- This cover closes the valve side of a vacuum pump head and keeps inlet air apart from exhaust air.
- Datum: the head's flat top, z = 0, centred between the valves. Inlet at +X, exhaust at −X.
- Head: M4 threads at (0, ±16.5) and (±38, ±16.5). Its two wells span x = 2 to 39 mm each way and y = ±18.3.
- Gasket: rubber, 84.4 × 43 × 1 mm, to be squeezed about 20%.
- Foam filter: fills the inlet well and stands 1.5 mm above the head; its long edges must be held down.
- Two link pipes arrive from +Y at x = ±19, z = 11. Each has an 11.04 mm spigot, 6 mm long, and a 12 mm shoulder that stops at y = 22.4.
- Load: up to 0.09 MPa from outside on the inlet half.
- Yearly need: 3,000, and 3,000 more of a version with G1/4 ports in both X ends at z = 11.

Two separate air rooms, two pressed-in pipes and a flat seal have to fit in one small lid. At 6,000 castings a year over both versions, one A380 die pays. Only the seal face, gasket recess and pipe sockets are machined here.

The recess is 0.8 mm deep, so the 1 mm gasket is squeezed 20% when the metal rim around it lands on the head. Screw torque then doesn't set the squeeze. Each room is 32 mm wide over a 36.6 mm well, and the ledge this leaves traps the filter's long edges.

The body is 14 mm high, but a pipe socket of 11 mm centred at z = 11 reaches 16.5. Two domes, 30 mm across and 20 mm high, close over the sockets together with a 17.6 mm boss round each. The domes' roofs are 2.5 mm thick and see about 0.75 × 0.09 × 12.5²/2.5² = 1.7 MPa.

Bosses for the G1/4 ports are cast into both ends. Their cored pits stop 6 mm deep, so here they stay closed.

CAD program (CadQuery, mm):

```python
"""Rear cover."""

import math

import cadquery as cq

DRAFT = 1.5
CORE_DRAFT = 3
STOCK = 0.4


def four(x, y):
    return [(x, y), (-x, y), (-x, -y), (x, -y)]


GASKET_SEAT = (85, 43.6, 3.2)
GASKET_DEPTH = 0.8
COVER_L, COVER_W, COVER_H = 88, 46, 14
DOME_X, DOME_D, DOME_H, WAIST = 19, 30, 20, 14
ROOM = [(2, 10), (8, 16), (30, 16), (36, 10)]
COVER_SCREWS = [*four(38, 16.5), (0, 16.5), (0, -16.5)]
PORT_Z = 11
PORT_BOSS = 17.6
PIPE_FACE = 22.4
PIPE_SOCKET = 11


def cast(profile, height, edge=0.0, draft=DRAFT):
    """Extrudes the pending profile with draft and rounds its far edge."""
    solid = profile.extrude(height, taper=draft)
    return solid.faces(">Z").edges().fillet(edge) if edge else solid


def holes(y, points, d, depth):
    """Drills that reach toward -Y from the given height."""
    return cq.Workplane("XZ", origin=(0, y, 0)).pushPoints(points).circle(d / 2).extrude(depth)


def level(z):
    return cq.Workplane("XY", origin=(0, 0, z))


def rounded(length, width, radius):
    return cq.Sketch().rect(length, width).vertices().fillet(radius)


SOCKETS = [(-DOME_X, PORT_Z), (DOME_X, PORT_Z)]
COVER_SLIDES = [
    ((COVER_L / 2, 0, PORT_Z), (-1, 0, 0), 11.3, 6, 1.5),
    ((-COVER_L / 2, 0, PORT_Z), (1, 0, 0), 11.3, 6, 1.5),
    *[((x, COVER_W / 2, z), (0, -1, 0), 10.3, 5.5) for x, z in SOCKETS],
]


def core_pin(at, inward, d, depth, mouth=0.0):
    """A tapered pin that reaches in from a face, and may chamfer the hole's mouth."""
    at, inward = cq.Vector(*at), cq.Vector(*inward)
    pin = cq.Workplane(obj=cq.Solid.makeCone(d / 2, d / 2 - depth / 50, depth, at, inward))
    if mouth:
        chamfer = cq.Solid.makeCone(d / 2 + mouth, d / 2 - mouth, 2 * mouth, at, inward)
        pin = pin.union(cq.Workplane(obj=chamfer))
    return pin


def window(half):
    """The outline of a valve room on the +X side; it passes round the cover's screws."""
    points = [(x, -y) for x, y in half] + half[::-1]
    return cq.Sketch().polygon([*points, points[0]]).vertices().fillet(1.6)


def dome_outline(z, inset):
    """Two round domes and the waist between them, with 3 mm fillets at the base."""
    r, w = DOME_D / 2 - inset, WAIST / 2 - inset
    reach, rise = DOME_D / 2 + 3, WAIST / 2 + 3
    run = math.sqrt(reach**2 - rise**2)
    cx = DOME_X - run
    tx, ty = DOME_X - run * r / reach, rise * r / reach
    return (
        level(z)
        .moveTo(-cx, -w)
        .lineTo(cx, -w)
        .tangentArcPoint((tx, -ty), relative=False)
        .threePointArc((DOME_X + r, 0), (tx, ty))
        .tangentArcPoint((cx, w), relative=False)
        .lineTo(-cx, w)
        .tangentArcPoint((-tx, ty), relative=False)
        .threePointArc((-DOME_X - r, 0), (-tx, -ty))
        .tangentArcPoint((-cx, -w), relative=False)
        .close()
        .val()
    )


def cover_casting():
    body = cast(level(-STOCK).placeSketch(rounded(COVER_L, COVER_W, 3)), COVER_H + STOCK, 1)

    inset = (DOME_H - COVER_H) * math.tan(math.radians(CORE_DRAFT))
    domes = cq.Solid.makeLoft([dome_outline(COVER_H, 0), dome_outline(DOME_H, inset)], True)
    body = body.union(cq.Workplane(obj=domes).faces(">Z").edges().fillet(0.8))
    foot = cq.selectors.BoxSelector((-36, -17, COVER_H - 0.1), (36, 17, COVER_H + 0.1))
    body = body.edges(foot).fillet(0.8)

    # the port bosses end in the drafted walls
    walls = cast(level(-STOCK).rect(COVER_L, COVER_W), DOME_H + STOCK)
    long_boss = (
        cq.Workplane("YZ", origin=(-COVER_L / 2, 0, PORT_Z)).circle(PORT_BOSS / 2).extrude(COVER_L)
    )
    body = body.union(long_boss.intersect(walls))
    for x, z in SOCKETS:
        boss = cq.Workplane("XZ", origin=(x, 0, z)).circle(PORT_BOSS / 2).extrude(-COVER_W)
        body = body.union(boss.intersect(walls))

    # inlet and exhaust rooms
    room = cast(level(-STOCK).placeSketch(window(ROOM)), COVER_H - 2.5, 0.8, CORE_DRAFT)
    body = body.cut(room).cut(room.mirror("YZ"))

    height = DOME_H - COVER_H + 2.5
    slot_l = DOME_X - 3
    hollow = cast(level(COVER_H - 5).center(DOME_X, 0).circle(DOME_D / 2 - 2.5), height, draft=CORE_DRAFT)
    nose = cast(
        level(COVER_H - 5).center(DOME_X - slot_l / 2, 0).slot2D(slot_l, WAIST - 6),
        height,
        draft=CORE_DRAFT,
    )
    hollow = hollow.union(nose).faces(">Z").edges().fillet(0.8)
    body = body.cut(hollow).cut(hollow.mirror("YZ"))

    for x, y in COVER_SCREWS:
        body = body.cut(core_pin((x, y, -STOCK), (0, 0, 1), 4.9, COVER_H + STOCK))
    for slide in COVER_SLIDES:
        body = body.cut(core_pin(*slide))
    return body


cover = cover_casting()
cover = cover.cut(level(0).rect(2 * COVER_L, 2 * COVER_W).extrude(-2 * STOCK))
cover = cover.cut(level(0).placeSketch(rounded(*GASKET_SEAT)).extrude(GASKET_DEPTH))
cover = cover.cut(holes(PIPE_FACE + 1, SOCKETS, 14, 1))
cover = cover.cut(holes(PIPE_FACE, SOCKETS, PIPE_SOCKET, 13))

result = cover
```
